- Keeps a 25 mm pivot pin from wandering endways out of a 5 mm wall.
- Datum: the pin's axis, at the wall's face.
- The pin stands 9 out of the wall. Right at the face it has a groove all round, 5.15 wide and 19 in diameter.
- The wall has two M5 threads, 20 above the axis and 13 to either side.
- Endways force: bush friction, about 0.1 x 5.6 kN = 0.56 kN, either way.
- A fork passes in the slot beside it, so nothing may stand more than 10 off the wall.
- It must come off with a hand tool when the pin is drawn.
- Dry warehouse air. Two per vehicle, 600 a year.

A small flat plate whose edge drops into the groove does this without a loose ring or a split pin in a narrow slot. I follow the DIN 15058 pattern: 5 mm thick, which leaves 0.15 of play in the groove, and 42 x 20.6 in outline.

The width sets the fit. With its screws 20 above the axis, the lower edge lies 9.7 from it, 0.2 clear of the groove's floor and 2.8 deep behind the pin's shoulder. For 0.56 kN mild steel is plenty.

Two 5.5 holes, 26 apart, take M5 button screws; plate and heads together stand 7.8 off the wall. The blank is laser-cut with 2 mm corners from bright drawn flat bar, 5 h11, and zinc plated. Hot-rolled sheet won't do: it can be over 0.2 too thick, and then doesn't enter the groove. It is symmetrical, so it can't be fitted the wrong way round.

The model, in build123d:

```python
"""Pin keeper. The origin lies at the wall's face, 20 above the pin's axis; x points up, and z out of the wall."""

from build123d import *

KEEPER_T = 5
KEEPER_OFF = 20
KEEPER_PITCH = 26
PIN_GROOVE = 19
PLAY = 0.2
CLEAR = {3: 3.4, 4: 4.5, 5: 5.5, 6: 6.6, 8: 9, 10: 11}


def rounds(points, d):
    """Round holes in a sketch."""
    with Locations(*points):
        Circle(d / 2, mode=Mode.SUBTRACT)


with BuildPart() as keeper:
    with BuildSketch():
        RectangleRounded(2 * KEEPER_OFF - PIN_GROOVE - 2 * PLAY, KEEPER_PITCH + 16, 2)
        rounds([(0, s * KEEPER_PITCH / 2) for s in (-1, 1)], CLEAR[5])
    extrude(amount=KEEPER_T)

result = keeper.part
```
